- First gear on a small brushless motor that drives an exoskeleton joint.
- Motor shaft: 4 mm, with a flat 1.5 mm from its axis, free for the pinion's full width. It has no thread or shoulder.
- Mating wheel: 90 teeth, module 0.5, hardened, 3.4 mm wide, 27 mm between centres.
- Peak torque 0.21 N m in both directions, 4,860 rpm.
- The motor's bearings are small and must not be pressed on during fitting.
- 200 a year, greased.

With 27 mm between centres the pinion has 18 teeth and a 10 mm tip diameter. The tooth force at the peak is 0.21 N m / 4.5 mm = 47 N. That is low, but each tooth meets the wheel 81 times a second, so wear counts. I use 16MnCr5, hobbed and case-hardened.

A press fit would push on the motor's bearings, and a set screw has no room beside the teeth. The bore is D-shaped instead: the flat carries the torque, and retaining compound fills a gap of 0.025 mm all round and keeps the pinion in place. A 3 mm pilot hole is drilled first, then broached to the D.

Between bore and tooth root 1.85 mm of steel remains. The pinion is 4 mm wide, 0.3 mm more than the wheel on each side, so a small error along the shaft doesn't shorten the contact.

CAD program (CadQuery, mm):

```python
"""Motor pinion."""

import math
import cadquery as cq

MOTOR_PINION = (0.5, 18, 0)
BACKLASH = 0.04  # of the module, on each wheel
MOTOR_PINION_Z = (0.3, 4.3)


def tip_diameter(gear):
    module, count, shift = gear
    return module * (count + 2 + 2 * shift)


def cut_teeth(wheel, gear, z0, z1):
    """Cuts the gaps of a 20 degree involute gear out of its blank; a tooth stands on +X."""
    module, count, shift = gear
    pressure, pitch = math.radians(20), module * count / 2
    base, root, tip = pitch * math.cos(pressure), pitch - module * (1.25 - shift), tip_diameter(gear) / 2 + 0.05
    foot, step = max(base, root), 2 * math.pi / count

    def involute(angle):
        return math.tan(angle) - angle

    def half(r):
        return (
            (math.pi / 2 + 2 * shift * math.tan(pressure) - BACKLASH) / count
            + involute(pressure)
            - involute(math.acos(min(base / r, 1)))
        )

    def polar(r, angle):
        return (r * math.cos(angle), r * math.sin(angle))

    radii = (root, foot, (foot + tip) / 2, tip)
    rising = [polar(r, half(r)) for r in radii]
    falling = [polar(r, step - half(r)) for r in radii]

    gap = cq.Workplane("XY", origin=(0, 0, z0)).moveTo(*rising[0])
    if foot > root:
        gap = gap.lineTo(*rising[1])
    gap = (
        gap.threePointArc(rising[2], rising[3])
        .threePointArc(polar(tip + module / 4, step / 2), falling[3])
        .threePointArc(falling[2], falling[1])
    )
    if foot > root:
        gap = gap.lineTo(*falling[0])
    gap = gap.close().extrude(z1 - z0)

    for k in range(count):
        wheel = wheel.cut(gap.rotate((0, 0, 0), (0, 0, 1), 360 * k / count))
    return wheel


MOTOR_SHAFT, MOTOR_FLAT = 4, 1.5  # the flat, from the axis
PINION_PILOT = 3
GLUE_GAP = 0.025


def wheel_profile(gear, hole, z0, z1):
    r, tip = hole / 2, tip_diameter(gear) / 2
    return [(r + 0.3, z0), (tip, z0), (tip, z1), (r + 0.3, z1), (r, z1 - 0.3), (r, z0 + 0.3)]


def spur_wheel(gear, hole, z0, z1):
    blank = (
        cq.Workplane("XZ")
        .polyline(wheel_profile(gear, hole, z0, z1))
        .close()
        .revolve(360, (0, 0), (0, 1))
    )
    return cut_teeth(blank, gear, z0, z1)


def d_bore(z0, z1):
    radius, flat = MOTOR_SHAFT / 2 + GLUE_GAP, MOTOR_FLAT + GLUE_GAP
    y = math.sqrt(radius**2 - flat**2)
    return (
        cq.Workplane("XY", origin=(0, 0, z0))
        .moveTo(flat, y)
        .threePointArc((-radius, 0), (flat, -y))
        .close()
        .extrude(z1 - z0)
    )


pinion = spur_wheel(MOTOR_PINION, PINION_PILOT, *MOTOR_PINION_Z).cut(d_bore(*MOTOR_PINION_Z))

result = pinion
```
